- Carries the turntable of a tilting welding positioner, with the table's reducer on top and its motor below.
- Datum: the tilt axis (x) and the table's axis (z).
- Supports: two level tongues, about 80 mm wide, with seats 2 mm below the tilt axis. Their roots lie at x = ±201 with 6 mm fillets. Each has two M16 threads at x = ±165, y = ±20 and a 10 mm dowel between them.
- Reducer: 210 pilot, eight M10 on 226, body 170 across and 30 deep. Motor: 110 pilot, four M8 on 145. Their faces are 60 mm apart.
- Also attached: a motor hood with four M6 on 192, a brush foot with two M6, and from below the reducer's grease nipple and vent plug, both M6, on 144.
- Load: 500 kg of work. Holding torque about the tilt axis is 1,430 N m, all from one tongue.
- The table should sit as low as possible.
- Yearly need: 40.

The reducer and motor must share one axis, 60 mm apart. The cradle is therefore exactly 60 mm thick between its machined faces, which also keeps the table low. Sand-cast iron suits such a thick, stiff piece at 40 a year.

A 280 mm hub surrounds the reducer. From it a bar, 80 mm wide and the full 60 mm thick, runs out to each tongue, with a 36 mm web beside it. Taking the bar alone, the holding torque gives 1,430,000 / (0.22 × 80 × 60²) ≈ 23 MPa in torsion.

The bar's 80 mm width also matters at the joint. Two M16 screws at 80 kN keep the whole seat closed up to 160 × 80 / 6 ≈ 2,130 N m.

The ends stop at ±193 mm, so they clear the tongues' root fillets. The M16 screws enter from above through plain holes, and a dowel at each end sets the position.

The model, in build123d:

```python
"""Cradle. z = 0 is the reducer's seat, on the table's axis; the tilt axis runs along x at z = -58."""

import math
from collections import namedtuple
from functools import cache
from types import SimpleNamespace as Sizes
from build123d import *

PITCH = {2: 0.4, 2.5: 0.45, 3: 0.5, 4: 0.7, 5: 0.8, 6: 1, 8: 1.25, 10: 1.5, 12: 1.75, 16: 2}  # ISO metric coarse
CLEAR = {2: 2.4, 2.5: 2.9, 3: 3.4, 4: 4.5, 5: 5.5, 6: 6.6, 8: 9, 10: 11, 12: 13.5, 16: 18}  # clearance holes
STOCK, DRAFT, LEAD_IN, POCKET_CORNER = 3, 1.5, 0.5, 5.5  # on machined faces of castings; degrees; chamfer of seats; radius
TIGHT = 0.02
O_RING = Sizes(cord=2, wide=2.7, deep=1.5, lead=1)  # a static seal, squeezed by a quarter; its bore's lead-in is twice what it stands proud
UP = (0, 0, 1)
DOWN = (0, 0, -1)
RIGHT = (1, 0, 0)
BACK = (0, 1, 0)
FRONT = (0, -1, 0)
BIG = Sizes(name="Large motor", side=130, corner=82, flange=12, pilot=110, pilot_h=6, pcd=145, bolt=8, mount=22, body=128, stator=110, gap=72, hub=36, collar=42, winding=7,
            seal=(25, 40, 7), lip=36, front="6205", front_at=5, rear="6204", stack_at=28, drive=24, reach=45, key=(8, 7, 25), tie=4, tie_pcd=119, tie_screw=30,
            spigot=2, shield=17, seat=TIGHT, brake=90, brake_h=34, brake_pcd=80, brake_bolt=4, brake_screw=40, brake_bore=19, brake_key=(6, 6, 14), encoder=50, encoder_h=14, ear=3,
            ear_pcd=60, ear_screw=8, stub=12, stub_screw=(4, 10), cap=108, cap_wall=3, cap_h=59, cap_end=6, cap_flange=5, socket=(20, 1.5), socket_at=38, socket_h=28, angle=FRONT,
            lead=4, lead_at=48, pins_at=39, edge=0.5, gear_screw=(8, 40), gear_web=25)
RV110 = Sizes(od=244, flange=22, pilot=210, pilot_h=10, body=204, case=50, out=160, face=55, rear=170, rear_h=30, pcd=226, bolt=10, bolts=8, out_pcd=120, out_bolt=12, outs=12, dowel=(10, 24), dowel_at=40, motor=60, ratio=129)
RV160 = Sizes(**{**vars(RV110), "outs": 6, "ratio": 201})  # the positioners' stronger unit, on the same mounting sizes
STAND = Sizes(r=140, web=36, sole=44, foot=300, screws=(-100, 0, 100), bearing=(50, 90, 20), float=1.5)  # sizes of the positioners' stands; the cradle shares their hub radius r and their web
CRADLE = Sizes(end=193, drop=2, tongue=(76, 38, 66), root=6.5, screws=(165, 20), dowel=(10, 24))
HOOD = Sizes(side=170, wall=3, long=205, flange=210, screws=192, way=35, hand=(110, 70), cover=(142, 84), cover_screws=(126, 60))
Holes = namedtuple("Holes", "name up points d depth thread sink pitch cone ream", defaults=(0, None, 0, 0, False))
Seat = namedtuple("Seat", "name up at d depth fit lead", defaults=(False, LEAD_IN))  # a pocket from `at` down, round or (wide, high); a fit has a lead-in
Facing = namedtuple("Facing", "name up at size")  # a flat face through `at`; a round one if size is a number


def plane(up, at=(0, 0, 0)):
    return Plane(origin=at, x_dir=BACK if abs(up[0]) > 0.9 else RIGHT, z_dir=up)


def circle(up, at, pcd, count, start=0):
    """Points on a bolt circle."""
    return [plane(up, at).from_local_coords(Vector(pcd / 2, 0, 0).rotate(Axis.Z, start + 360 * k / count)) for k in range(count)]


def corners(up, at, wide, high):
    return [plane(up, at).from_local_coords((u * wide / 2, v * high / 2, 0)) for u, v in ((1, 1), (-1, 1), (-1, -1), (1, -1))]


def rounded(points):
    """A face through corners (u, v) or (u, v, radius)."""
    face = Face(Wire.make_polygon([(p[0], p[1], 0) for p in points]))
    for p in points:
        if len(p) > 2:
            face = face.fillet_2d(p[2], [min(face.vertices(), key=lambda v: math.dist((v.X, v.Y), p[:2]))])
    return face if face.normal_at().Z > 0 else -face


def wrapped(rounds, grow=0):
    """The face that a band encloses, laid anticlockwise round circles (u, v, radius); a negative radius presses it in."""
    rounds, runs, edges = [(Vector(u, v), r + grow) for u, v, r in rounds], [], []
    for (a, r), (b, s) in zip(rounds, rounds[1:] + rounds[:1]):
        out = (b - a).normalized().rotate(Axis.Z, -math.degrees(math.acos((r - s) / (b - a).length)))
        runs.append((a + out * r, b + out * s))
    for (p, q), (n, _) in zip(runs, runs[1:] + runs[:1]):
        edges += [Edge.make_line(p, q), Edge.make_tangent_arc(q, q - p, n)]
    return Face(Wire(edges))


def pad(at, face, height, edge=0, draft=DRAFT, back=0, mode=Mode.ADD):
    """A drafted pad on a plane, `height` up and `back` down from it, with its far edges rounded."""
    with BuildPart() as solid:
        for way, far in ((1, height), (-1, back)):
            if far:
                extrude(face if way > 0 else -face, amount=far, taper=draft)
        if edge:
            ends = solid.faces().filter_by(Plane.XY).sort_by(Axis.Z)
            fillet([e for f in [ends[-1]] * bool(height) + [ends[0]] * bool(back) for e in f.edges()], edge)
    return add(at * solid.part, mode=mode)


def ring(at, points, mode=Mode.ADD):
    """Revolves corners (radius, height[, fillet]) about a plane's normal."""
    return add(at * Solid.revolve(Plane.XZ * rounded(points), 360, Axis.Z), mode=mode)


def blend(builder, radius):
    """Fillets the seam that the last feature made."""
    fillet(builder.edges(Select.NEW), radius)


def oblong(wide, high, radius, at=(0, 0)):
    return rounded([(at[0] + u * wide / 2, at[1] + v * high / 2, radius) for u, v in ((1, 1), (-1, 1), (-1, -1), (1, -1))])


def tapped(name, up, points, d, engaged):
    """Tapped two pitches past the screw's tip and drilled three further."""
    thread = engaged + 2 * PITCH[d]
    return Holes(name, up, points, d, thread + 3 * PITCH[d], thread)


def dowel_holes(up, points, dowel):
    """For one half of a dowel (diameter, length)."""
    return Holes("dowel holes", up, points, dowel[0], dowel[1] / 2 + 2, ream=True)


def zero_mark(up, at):
    """A drilled dimple. Set in line with its mate across a joint, it tells the motor's turn, and the encoder's stored angle does the rest"""
    return Holes("zero mark", up, [Vector(at) + Vector(up) * 0.5], 3, 1.5)


def cutters(f):
    """What a feature takes away."""
    over = 2 * STOCK + 1
    if isinstance(f, Facing):
        outline = Face(Wire.make_circle(f.size / 2)) if isinstance(f.size, (int, float)) else Face.make_rect(*f.size)
        return [Solid.extrude(plane(f.up, f.at) * outline, Vector(f.up) * over)]
    if isinstance(f, Seat) and isinstance(f.d, tuple):
        return [Solid.extrude(plane(f.up, f.at).offset(-f.depth) * oblong(*f.d, POCKET_CORNER), Vector(f.up) * (f.depth + over))]
    if isinstance(f, Seat):
        r, c = f.d / 2, f.lead * f.fit
        points, places = [(0, -f.depth), (r, -f.depth), *[(r, -c), (r + c, 0)] * f.fit, (r + c, 0.01 if f.fit else over), (0, 0.01 if f.fit else over)], [f.at]
    else:
        r, core = f.d / 2, (f.d - (f.pitch or PITCH[f.d]) if f.thread else f.d) / 2
        points = [(0, -f.depth - core * math.tan(math.radians(20))), (core, -f.depth), *[(core, -f.thread), (r, -f.thread)] * bool(f.thread)]
        points += [(r, -f.sink[1]), (f.sink[0] / 2, -f.sink[1]), (f.sink[0] / 2, over), (0, over)] if f.sink else [*[(r, r - f.cone / 2)] * bool(f.cone), (max(r, f.cone / 2), 0.01), (0, 0.01)]
        places = f.points
    tool = Solid.revolve(Plane.XZ * rounded(points), 360, Axis.Z)
    return [plane(f.up, p) * tool for p in places]


def machine(features):
    for f in features:
        add(cutters(f), mode=Mode.SUBTRACT)


NIPPLE_THREAD = 5.5


def reducer_seats(rv, up, seat, mouth=0):
    """What a housing needs on the input side of a cycloidal reducer whose flange lies at `seat`."""
    at, way = Vector(seat), Vector(up)
    return [*[Seat("room for the flange", up, at + way * mouth, rv.od + 4, mouth)] * bool(mouth),
            Seat("room for the carrier", up, at, rv.rear + 6, rv.rear_h + 3), Seat("reducer pilot", up, at, rv.pilot, rv.pilot_h + 2, True, O_RING.lead),
            tapped("reducer threads", up, circle(up, seat, rv.pcd, rv.bolts, 180 / rv.bolts), rv.bolt, flange_screw(rv) - rv.flange)]


def grease_ways(up, ports, depth):
    """Inlet and vent of a reducer's grease room."""
    return Holes("grease ways", up, ports, 6, depth, NIPPLE_THREAD + 3)


def flange_screw(rv):
    return 5 * math.ceil((rv.flange + 1.3 * rv.bolt) / 5)


def motor_threads(up, face, m=BIG):
    return tapped("motor threads", up, circle(up, face, m.pcd, 4, 45), m.bolt, m.mount - m.flange)


def motor_seats(up, face, through):
    """Pilot and four threads for a large motor whose flange lies at `face`."""
    return [Seat("way for the shaft", up, face, BIG.pilot - 14, through), Seat("motor pilot", up, face, BIG.pilot, BIG.pilot_h + 1, True, O_RING.lead), motor_threads(up, face)]


def grid(wide, high, at=(0, 0, 0)):
    return corners(UP, at, wide, high)


STAND_BACK = -RV160.motor
HOOD_BOLTS = circle(DOWN, (0, 0, STAND_BACK), HOOD.screws, 4)
STAND_PORTS = grease_ways(DOWN, circle(DOWN, (0, 0, STAND_BACK), 144, 2), 30)
STAND_MARK, CRADLE_MARK = (zero_mark(up, (0, up[1] * (STAND.r - 0.6), -6)) for up in (BACK, FRONT))
BRUSH = Sizes(foot=12, track=(154, 186), wide=32, screws=[Vector(0, 9 - STAND.r).rotate(Axis.Z, a) for a in (-11, 11)])
BRUSH_THREADS = tapped("brush threads", UP, BRUSH.screws, 6, 13)


def drive_cuts():
    """Seats for a reducer, its motor and the motor's hood."""
    return [*reducer_seats(RV160, UP, (0, 0, 0)), *motor_seats(DOWN, (0, 0, STAND_BACK), 30), tapped("hood threads", DOWN, HOOD_BOLTS, 6, 11), STAND_PORTS]


def slab(web, *bosses):
    """A web, with the bosses whose faces are machined."""
    middle, half = Plane.XY.offset(STAND_BACK / 2), STOCK - STAND_BACK / 2
    with BuildPart() as part:
        pad(middle, web, STAND.web / 2, 4, back=STAND.web / 2)
        for outline in bosses:
            pad(middle, outline, half, back=half)
            blend(part, 6)
    return part.part


def drive_core():
    with BuildPart() as core:
        ring(Plane.XY, [(0, STAND_BACK - 30), (43, STAND_BACK - 30), (45, -RV160.rear_h), (RV160.rear / 2, -RV160.rear_h), (RV160.rear / 2 - 2, 30), (0, 30)])
    return core.part


CRADLE_SCREWS = grid(2 * CRADLE.screws[0], 2 * CRADLE.screws[1])
CRADLE_CUTS = [Facing("back", DOWN, (0, 0, STAND_BACK), (2 * CRADLE.end + 20, 2 * STAND.r + 20)), Facing("front", UP, (0, 0, 0), (2 * CRADLE.end + 20, 2 * STAND.r + 20)), *drive_cuts(),
               Holes("tongue holes", UP, CRADLE_SCREWS, CLEAR[16], 0.5 - STAND_BACK), BRUSH_THREADS._replace(points=[-p for p in BRUSH.screws]),
               dowel_holes(DOWN, circle(DOWN, (0, 0, STAND_BACK), 2 * CRADLE.screws[0], 2), CRADLE.dowel)]


@cache
def cradle_blank():
    x, r = CRADLE.end - 23, STAND.r - 3
    return slab(wrapped([(x, 50, 20), (0, 0, r), (-x, 50, 20), (-x, -50, 20), (0, 0, r), (x, -50, 20)]), Face(Wire.make_circle(STAND.r)), oblong(2 * CRADLE.end, 80, 10))


blank = cradle_blank()
cores = [drive_core()]
features = [*CRADLE_CUTS, CRADLE_MARK]

with BuildPart() as part:
    add(blank)
    for core in cores:
        add(core, mode=Mode.SUBTRACT)
    machine(features)

result = part.part
```
